- Carries the flux and the conductors of a squirrel-cage rotor, 0.75 kW, six poles, 60 Hz, about 1,135 rpm.
- Datum: the rotor's axis and the core's mid-plane.
- Stator: bore 76 mm, length 140 mm, 36 slots. The air gap should be as small as bearings and grinding allow, at least 0.2 mm a side.
- Shaft: ground seat of 32.025 mm, which takes the torque of 6.3 N m by its press fit alone.
- Conductors: aluminium is cast through the core under pressure, with a ring on each end face between 43 and 75 mm across. It must not run out into the air gap.
- Runs in oil mist and hot oil.
- 600 a year.

The core is a stack of stamped 0.5 mm M400-50A sheets, 140 mm long like the stator. The outside is 75.5 mm, which leaves 0.25 mm of air a side. The bore is 32 mm, a press fit of 0.025 mm on the shaft.

Aluminium under pressure would escape through open slots, so the 28 slots are closed. A bridge of 0.5 mm remains outside each. It leaks some flux, which is why it is no thicker. The outside is ground after casting, so the sheets are stamped with stock there.

The slots taper from 4 mm wide near the outside to 1.6 mm at the inner end. That leaves teeth of nearly constant width, about 3.8 mm, between them. The slots end 23.2 mm from the axis, inside the end rings' band, and 7.2 mm of steel remain round the shaft. With 28 slots against the stator's 36, the teeth never all line up at once. The slots run straight, without skew.

The part in CadQuery (millimetres):

```python
"""Rotor core."""

import cadquery as cq

STATOR_BORE = 76
CORE_L = 140
AIR_GAP = 0.25
BARS, BAR_IN, BAR_OUT = 28, (24, 0.8), (35.25, 2)  # radius of the place, radius of the end
ROTOR_D, ROTOR_SEAT = STATOR_BORE - 2 * AIR_GAP, 32


def bar_shape():
    (x0, r0), (x1, r1) = BAR_IN, BAR_OUT
    return (
        cq.Workplane("XY", origin=(0, 0, -CORE_L / 2))
        .moveTo(x0, r0)
        .lineTo(x1, r1)
        .threePointArc((x1 + r1, 0), (x1, -r1))
        .lineTo(x0, -r0)
        .threePointArc((x0 - r0, 0), (x0, r0))
        .close()
        .extrude(CORE_L)
    )


d = ROTOR_D
bore = ROTOR_SEAT

bar = bar_shape().val()
bars = (
    cq.Workplane("XY")
    .polarArray(0, 0, 360, BARS)  # without skew
    .eachpoint(lambda loc: bar.moved(loc))
)

core = (
    cq.Workplane("XY", origin=(0, 0, -CORE_L / 2))
    .circle(d / 2)
    .circle(bore / 2)
    .extrude(CORE_L)
    .cut(bars)
)

result = core
```
